The left rear wheel of a tunnelling rig needs a body side over and ahead of it. Positions are from the axle's centre. The tyre is 1,370 mm across, its outer face 1,115 mm from the rig's middle, and the axle rocks ±6°. It joins steel decks that end 1,117 mm out and a frame rail 469 mm out.

Ahead of the wheel it must close a fuel-tank bay, whose front is 1,010 mm forward and whose top is 755 mm up. A door's hinges are welded to its rear edge, 774 mm back. Its top edge continues the door's line, from 1,004 mm up at the back to 1,064 mm up at 620 mm forward. Air must pass between 885 and 985 mm up to a motor behind, through a louvre panel held by two M6 screws. Four M8 button screws go into the sheet beside the tank bay. Stones and mud hit it daily. Forty a year.

One sheet of 4.76 mm S235 makes both the side and the front of the tank bay, with a single fold of 10 mm inside radius. That puts no weld on the corner that gets knocked. The thickness is for stones and for the door's hinges.

The wheel arch has a 750 mm radius, 65 mm more than the tyre. When the axle rocks, the rising tyre's top leans about 80 mm inward and passes behind the sheet. The falling one leans out through the opening. Behind the wheel the sheet is cut away up to 165 mm above the axle's centre.

The top follows the door's line, then drops to 755 mm over the tank bay. A slot of 1,010 × 100 mm lets the air through, with a 6.6 mm hole near each end for the louvre panel's screws. There are also four M8 threads, drawn as 8 mm holes, and a small window beside the tank bay.

The model, in CadQuery:

```python
"""Left fender, drawn in its own place. x: the rig's right, from its middle; y: forward from the axle;
z: up from the floor, so that the axle's centre lies at AXLE_Z."""

import cadquery as cq

T5 = 4.76
T38 = 38.1
CLEAR = {3: 3.2, 6: 6.6, 8: 9, 10: 11, 12: 13.5, 16: 17.5, 20: 22, 24: 25}
AXLE_Z = 805
STEER_WALL = 1010
RAIL_X = 450
TAIL_DECK = 950
WING_DECK = 1680
RAIL_OUT = RAIL_X + T38 / 2
SIDE = 1117
WING_END = 620
POD_TOP = 1560
ARCH = 750
DOOR_Y = (-2322, -790)
DOOR_Z = (975, 1742, 1808)
WING_PANEL_SCREWS = [(-680, 1720), (440, 1720)]
POD_SCREWS, POD_SLOT = [(760, z) for z in (555, 615, 1150, 1210)], (70, 95, 12, (940, 1225))
BEND = 10
THROUGH = -(SIDE + 10)


def window(width, height, radius, place):
    """A cutter for a window with round corners, through the left half."""
    return (
        cq.Workplane("YZ", origin=(0, *place))
        .rect(width, height)
        .extrude(THROUGH)
        .edges("|X")
        .fillet(radius)
    )


def belt_line(y):
    """Top edge of the side doors and fenders."""
    return DOOR_Z[1] + (y - DOOR_Y[0]) * (DOOR_Z[2] - DOOR_Z[1]) / (DOOR_Y[1] - DOOR_Y[0])


def make_left_fender():
    back = DOOR_Y[1] + 16
    # the folded sheet
    sheet = (
        cq.Workplane("XY")
        .workplane(offset=520)
        .moveTo(-SIDE, back)
        .lineTo(-SIDE, STEER_WALL - BEND)
        .tangentArcPoint((-SIDE + BEND, STEER_WALL), relative=False)
        .lineTo(-RAIL_OUT, STEER_WALL)
        .lineTo(-RAIL_OUT, STEER_WALL + T5)
        .lineTo(-SIDE + BEND, STEER_WALL + T5)
        .tangentArcPoint((-SIDE - T5, STEER_WALL - BEND), relative=False)
        .lineTo(-SIDE - T5, back)
        .close()
        .extrude(1500)
    )
    # top edge, wheel arch, tail and screw holes
    top = [
        (back, belt_line(back)),
        (WING_END, belt_line(WING_END)),
        (WING_END, POD_TOP),
        (1100, POD_TOP),
        (1100, 2100),
        (back, 2100),
    ]
    tail_top = TAIL_DECK + 20
    fender = (
        sheet.copyWorkplane(cq.Workplane("YZ"))
        .polyline(top)
        .close()
        .cutBlind(THROUGH)
        .pushPoints([(0, AXLE_Z)])
        .circle(ARCH)
        .cutBlind(THROUGH)
        .pushPoints([(-450, (400 + tail_top) / 2)])
        .rect(900, tail_top - 400)
        .cutBlind(THROUGH)
        .pushPoints(WING_PANEL_SCREWS)
        .circle(CLEAR[6] / 2)
        .cutBlind(THROUGH)
        .pushPoints(POD_SCREWS)
        .circle(8 / 2)
        .cutBlind(THROUGH)
    )
    low, high = WING_DECK + 10, 1790
    return (
        fender
        .cut(window(*POD_SLOT))
        .cut(window(390 + 620, high - low, 10, ((390 - 620) / 2, (low + high) / 2)))
    )


result = make_left_fender()
```
